An indoor robot must see stairs before it reaches them. This part holds one distance sensor on a plastic roof plate, looking out through a notch in it. We need 800 a year.

Datum: middle of the notch's inner end, on the roof's top face.
- Roof: ABS, 3 mm thick; notch 16 mm wide, open outward; plate edge 30 mm outward of the datum.
- Two 3.4 mm roof holes, 14 mm to each side and 11 mm outward. Screws come from below; no loose nuts.
- Sensor: 31 x 20 x 13 mm, 12 g, with two M3 through-holes 22 mm apart at mid-depth. Its two 6 mm lenses sit at mid-height of the front face.
- Lens centre: 9.7 mm inward and 10.4 mm up, looking outward and 25° down.
- Nothing may stand in the beam. Dry indoor air, light vibration.

The sensor weighs 12 g, so the angle matters more than strength. One strip of 2 mm DC01, laser-cut and bent once by 25°, gives a flat foot and a seat parallel to the beam. The bend sets the aim, with nothing to adjust.

The foot is 40 mm wide and forked: a 16 mm notch matches the roof's and starts in line with it. The lower edge of the lens window crosses the foot's top about 1 mm outside the notch's end, so the beam stays clear. The prongs hold the two roof screws.

All four holes are tapped M3 in the sheet. At 0.5 mm pitch, 2 mm gives four turns, enough for this load, and no nuts are needed. The seat is 28 mm long and carries the sensor's full 20 mm depth. Zinc plating protects the cut edges.

The part in FreeCAD (millimetres):

```python
"""Drop bracket. A forked foot, and a seat that lies along the beam.

The origin is at the bend, on the roof's top face, 7 mm inward of the brief's datum; y points outward and z up.
"""

import math

import FreeCAD as App
import Part
from FreeCAD import Vector

SIDES = (1, -1)


def pair(*spots):
    """The spots on the right, then their mirror images on the left."""
    return [(side * x, *rest) for side in SIDES for x, *rest in spots]


ROOF_T = 3
DROP_DIP = 25
DROP_W, DROP_FOOT, DROP_SEAT, DROP_T = 40, 28, 28, 2
DROP_GAP_W, DROP_GAP_Y, DROP_SCREWS = 16, 7, pair((14, 18))  # outward from the bracket's bend
DROP_SENSOR_Y = -16
DROP_SENSOR_SCREWS = pair((11, 0))
DROP_SLOPE = App.Placement(Vector(0, 0, DROP_T), App.Rotation(Vector(1, 0, 0), -DROP_DIP))


def drop_gap():
    """The notch in bracket and slot roof that a drop sensor looks through."""
    gap = Part.makeBox(DROP_GAP_W, 2 * DROP_FOOT, 4 * ROOF_T, Vector(-DROP_GAP_W / 2, DROP_GAP_Y, -2 * ROOF_T))
    corners = [e for e in gap.Edges if abs(e.tangentAt(e.FirstParameter).z) > 0.9]
    return gap.makeFillet(2, corners)


DROP_SEAT_SCREWS = [(x, DROP_SENSOR_Y + y) for x, y in DROP_SENSOR_SCREWS]

top, under = (DROP_SLOPE.multVec(Vector(0, -DROP_SEAT, z)) for z in (0, -DROP_T))
heel = -DROP_T * math.tan(math.radians(DROP_DIP / 2))
points = [(DROP_FOOT, 0), (DROP_FOOT, DROP_T), (0, DROP_T), (top.y, top.z), (under.y, under.z), (heel, 0)]
section = Part.makePolygon([Vector(-DROP_W / 2, y, z) for y, z in points + points[:1]])
bracket = Part.Face(section).extrude(Vector(DROP_W, 0, 0))
for y, z, radius in ((0, DROP_T, DROP_T), (heel, 0, 2 * DROP_T)):
    bend = [e for e in bracket.Edges if e.CenterOfMass.distanceToPoint(Vector(0, y, z)) < 0.001]
    bracket = bracket.makeFillet(radius, bend)

cuts = [drop_gap()]
for x, y in DROP_SCREWS:
    cuts.append(Part.makeCylinder(3 / 2, 3 * DROP_T, Vector(x, y, -DROP_T)))
for x, y in DROP_SEAT_SCREWS:
    hole = Part.makeCylinder(3 / 2, 3 * DROP_T, Vector(x, y, -2 * DROP_T))
    cuts.append(hole.transformed(DROP_SLOPE.toMatrix()))

result = bracket.cut(cuts)
Part.show(result)
```
